- Four-way menu key of a cordless handset: it tilts up, down, left or right and closes one contact at a time.
- Datum: centre of its square opening in the face panel, heights from the panel's back.
- Opening: 16.3 mm square, corner radius about 3.4 mm; panel face 2.2 mm up at the middle, curved from side to side at 300 mm radius.
- Four rubber domes, 5.6 mm across, 6.2 mm from the centre on the two axes. Tops are 1.65 mm below the panel's back when free; each closes after sinking 0.6 mm, at about 2 N.
- Central rubber post: 2.7 mm across at its tip, 1.0 mm above the panel's back, widening downward by 7° a side. The key must stay on it during assembly.
- Behind the panel, about 9 mm is free each way from the centre, except at the two lower corners: there a round pad, 3.8 mm across, stands 9.4 mm to the side and 8.8 mm toward the handset's foot.
- Silver, found by feel; 500,000 a year.

Tilt sets the sizes. The underside rests 0.1 mm into the domes, so 0.5 mm is left to the contact, and at 6.2 mm out that is 4.6°. The flange is 17.2 mm square, 0.45 mm past the opening on each side, and its edge rises 8.6 x 0.081 = 0.69 mm. Its top is 0.75 mm below the panel, so it doesn't strike. Its corners are rounded at 3.9 mm to clear the two lower pads: from the corner's centre, 4.7 mm out each way, to the pad's is √(4.7² + 4.1²) = 6.24 mm, and less 3.9 and 1.9 mm that leaves about 0.4 mm.

The sides lean in by 7°, which opens the gap from 0.2 mm at the panel's back to almost 0.5 mm at its face, where the key swings by about 0.2 mm.

The socket has the post's taper but is 0.2 mm smaller, so the post enters freely and wedges in the last 0.8 mm. Four 1 mm ribs run from the socket over the domes. The piece is ABS, painted silver. A raised rim and a central dimple guide the thumb.

The part in CadQuery (millimetres):

```python
"""Rocker, in the handset's axes: the opening's centre is at x = 0, y = 68, the panel's back at z = 4.8, and +z points out of the face."""

from math import radians, tan
import cadquery as cq

LENGTH = 155
FACE = 7
CROWN_R = 300
KEY_PROUD = 0.8
ROCKER_Y = 68
ROCKER = 15.8
ROCKER_R = 3.2
ROCKER_BEVEL = 7
DIMPLE = 4.5
ROCKER_Z = 3.05
CAP_WALL = 1.1
FLANGE = 0.7
PIVOT_TIP, PIVOT_TAPER, PIVOT_GRIP = 2.7, 7, 0.2  # the rocker's post runs free into its tapered socket and wedges in the last 0.8


def level(z):
    return cq.Workplane("XY", origin=(0, ROCKER_Y, z))


def tile(grow=0):
    size = ROCKER + 2 * grow
    return cq.Sketch().rect(size, size).vertices().fillet(ROCKER_R + grow)


def tapered(grow, z, end, draft):
    """A tile that narrows from z to end."""
    height = end - z
    tip = tile(grow - abs(height) * tan(radians(draft)))
    return level(z).placeSketch(tile(grow), tip.moved(cq.Location(cq.Vector(0, 0, height)))).loft(ruled=True)


def crown(lift=0):
    """All that lies behind the handset's curved face."""
    return cq.Workplane("XZ", origin=(0, -5, FACE - CROWN_R)).circle(CROWN_R + lift).extrude(-(LENGTH + 10))


def boss(d, root, tip, draft):
    """A round post or cored hole, d across at the tip and wider at the root."""
    height = abs(tip - root)
    return cq.Workplane(
        obj=cq.Solid.makeCone(
            d / 2 + height * tan(radians(draft)),
            d / 2,
            height,
            cq.Vector(0, ROCKER_Y, root),
            cq.Vector(0, 0, tip - root),
        )
    )


# A hollow cap whose top follows the face
rocker = (
    tapered(0.25, ROCKER_Z, FACE + 1, ROCKER_BEVEL)
    .intersect(crown(KEY_PROUD))
    .faces(">Z")
    .edges()
    .fillet(0.4)
    .cut(tapered(0.25 - CAP_WALL, ROCKER_Z, FACE - 1.2, ROCKER_BEVEL))
)

rocker = rocker.cut(tapered(-0.7, FACE + 1, FACE + 1 - 0.65, 45))  # dish inside a raised rim
rocker = rocker.cut(boss(DIMPLE - 0.6, FACE + 0.5, FACE + 0.05, 40))

flange = (
    level(ROCKER_Z)
    .placeSketch(tile(FLANGE))
    .extrude(1)
    .cut(level(ROCKER_Z).placeSketch(tile(-CAP_WALL / 2)).extrude(1))
)
rocker = rocker.union(flange)

# four ribs, and a socket that grips the rubber post
rib_height = FACE - 1.2 - ROCKER_Z
ribs = (
    level(ROCKER_Z)
    .rect(ROCKER - 1.2, 1)
    .extrude(rib_height)
    .union(level(ROCKER_Z).rect(1, ROCKER - 1.2).extrude(rib_height))
    .union(level(ROCKER_Z).circle(PIVOT_TIP / 2 + 1.2).extrude(rib_height))
)
rocker = rocker.union(ribs)
rocker = rocker.cut(boss(PIVOT_TIP - PIVOT_GRIP, ROCKER_Z, FACE - 1.2, PIVOT_TAPER))

result = rocker
```
